Design the right-hand skid of a small survey drone. The datum is the floor under the middle foot: x outboard, y aft, z up, in mm.

- A leg tube 10 mm across ends at (0, 0, 18.8) and rises from there, leaning 20° toward the aircraft (-x). An M2.5 screw along y crosses it 16 mm up from its end.
- Three foam feet, each 12 wide, 18 long and 12 high, stick to the underside at (0, 0), (9, -88) and (-25, 94).
- The front end lies beside the cameras' downward view, so at that foot the part must stay under z = 20.
- Worst landing: 100 N on this skid alone, about 33 N a foot.
- Grit and wet grass are normal.
- 60 a year, and every gram is lifted by the rotors.

Two cantilevers meet at a leaning socket, and the load falls to nothing at their ends, so each arm tapers: 9 x 15 mm at the middle foot, 7.5 x 5 mm at the tip. That also keeps the front end low beside the cameras.

I sinter it in PA12 and paint it, because hollow arms with 0.9 mm walls cost no tooling that way. Near the root the top wall is only 0.7 mm. The longer arm carries 33 N about 90 mm from its root: 3 N m, or 26 MPa with the rounded corners counted, roughly half of what the nylon stands.

Hollow arms must be emptied of powder. One 4 mm hole opens downward at each end, where the foam later covers it. Another goes through both side walls near the root, close to mid-height, so the top and bottom walls that carry the bending stay whole. Left open, these side holes would let in wet grass and grit, and with foam over the lower holes the two arms could hold about 4 g of water. So once the powder is out, I have all four side holes filled with epoxy putty, pressed in until it bulges behind the wall and locks there, and sanded flush before painting. The four plugs add about 0.2 g.

The socket holds 22 mm of tube, with a wall of 1.6 mm, and the cross screw passes through it. Flat pads 1.4 mm thick give the foam its full area to stick to.

The model, in CadQuery:

```python
"""Right skid. Two hollow tapered arms from the strut's socket to the end feet; the middle foot stands on the origin, and the aircraft lies toward -x."""

from math import cos, radians, sin
import cadquery as cq

M25_HOLE = 2.9
BOND = 0.15
EDGE = 0.4
TUBE_D = 10
LEG_TOP = (36, 171)
LEG_SPLAY = 20
STRUT_L = 162
SKID_SOCKET = 22
SOCKET_D = 13.5
LEG_SCREW = 6
SKID_Z = LEG_TOP[1] - STRUT_L * cos(radians(LEG_SPLAY))
SKID_FEET = [(0, 0), (9, -88), (-25, 94)]  # middle foot, toe and heel, right side
SKID_WALL, SKID_SECTIONS = 0.9, ((9, 15), (7.5, 5))  # a skid's width and height at the middle foot and at an end
SKID_HOLE, SKID_HOLE_AT = 4, (15, 6.5)  # for the powder; the inner one's place along its arm and above the sole
FOOT, FOOT_R, SOLE_T = (12, 18, 12), 5, 1.4  # foam, with 8 mm of stroke


def bore(mouth, d, depth, above=0.01):
    """A round seat with its lead-in, sunk under a plane and cleared for some way above it."""
    r = d / 2
    section = [(0, above), (r + EDGE + above, above), (r, -EDGE), (r, -depth), (0, -depth)]
    plane = cq.Plane(mouth.origin, mouth.xDir, -mouth.yDir)
    return cq.Workplane(plane).polyline(section).close().revolve(360, (0, 0), (0, 1))


def leg_screw_seat(plane, along):
    """Where a strut's cross screw meets the front of its socket, looking forward."""
    return cq.Plane(plane.toWorldCoords((-SOCKET_D / 2, 0, along)), plane.zDir, -plane.xDir)


sole, splay = FOOT[2], radians(LEG_SPLAY)
strut = cq.Plane((0, 0, SKID_Z), (0, 1, 0), (-sin(splay), 0, cos(splay)))
screw_seat = leg_screw_seat(strut, SKID_SOCKET - LEG_SCREW)
up = cq.Vector(0, 0, 1)


def arm(toe, wall=0.0):
    way = cq.Vector(*toe).normalized()
    ends = (2 * wall, cq.Vector(*toe).Length + 4 - wall)
    sections = [
        cq.Sketch()
        .rect(wide - 2 * wall, high - 2 * wall)
        .vertices()
        .fillet(2 - wall)
        .reset()
        .moved(cq.Location(cq.Vector(0, high / 2, end)))
        for end, (wide, high) in zip(ends, SKID_SECTIONS)
    ]
    return cq.Workplane(cq.Plane((0, 0, sole), up.cross(way), way)).placeSketch(*sections).loft()


soles = (
    cq.Workplane("XY", origin=(0, 0, sole))
    .pushPoints(SKID_FEET)
    .rect(*FOOT[:2])
    .extrude(SOLE_T)
    .edges("|Z")
    .fillet(FOOT_R)
)

skid = (
    cq.Workplane(strut)
    .workplane(offset=-10)
    .circle(SOCKET_D / 2)
    .extrude(SKID_SOCKET + 10)
    .cut(cq.Workplane("XY").box(50, 50, sole + SOLE_T / 2, centered=(True, True, False)))
    .union(cq.Workplane(screw_seat).circle(6 / 2).extrude(-SOCKET_D))
    .union(soles)
)
for toe in SKID_FEET[1:]:
    skid = skid.union(arm(toe))
for toe in SKID_FEET[1:]:
    skid = skid.cut(arm(toe, SKID_WALL))

mouth = cq.Plane(strut.toWorldCoords((0, 0, SKID_SOCKET)), strut.xDir, strut.zDir)
skid = (
    skid.union(cq.Workplane(strut).workplane(offset=-2).circle(SOCKET_D / 2).extrude(SKID_SOCKET))
    .cut(bore(mouth, TUBE_D + 2 * BOND, SKID_SOCKET))
    .cut(cq.Workplane(screw_seat).circle(M25_HOLE / 2).extrude(-SOCKET_D))
)

# The powder runs out at both ends of each arm: down at the foot, and sideways at the root, whose top and bottom carry the landing
# The side holes are then filled with epoxy putty, before painting; foam covers the lower ones
skid = skid.cut(
    cq.Workplane("XY", origin=(0, 0, sole))
    .pushPoints(SKID_FEET[1:])
    .circle(SKID_HOLE / 2)
    .extrude(SKID_WALL + 1.2)
)
for toe in SKID_FEET[1:]:
    way = cq.Vector(*toe).normalized()
    skid = skid.cut(
        cq.Workplane(cq.Plane((0, 0, sole), way, way.cross(up)))
        .pushPoints([SKID_HOLE_AT])
        .circle(SKID_HOLE / 2)
        .extrude(SKID_SECTIONS[0][0], both=True)
    )

result = skid
```
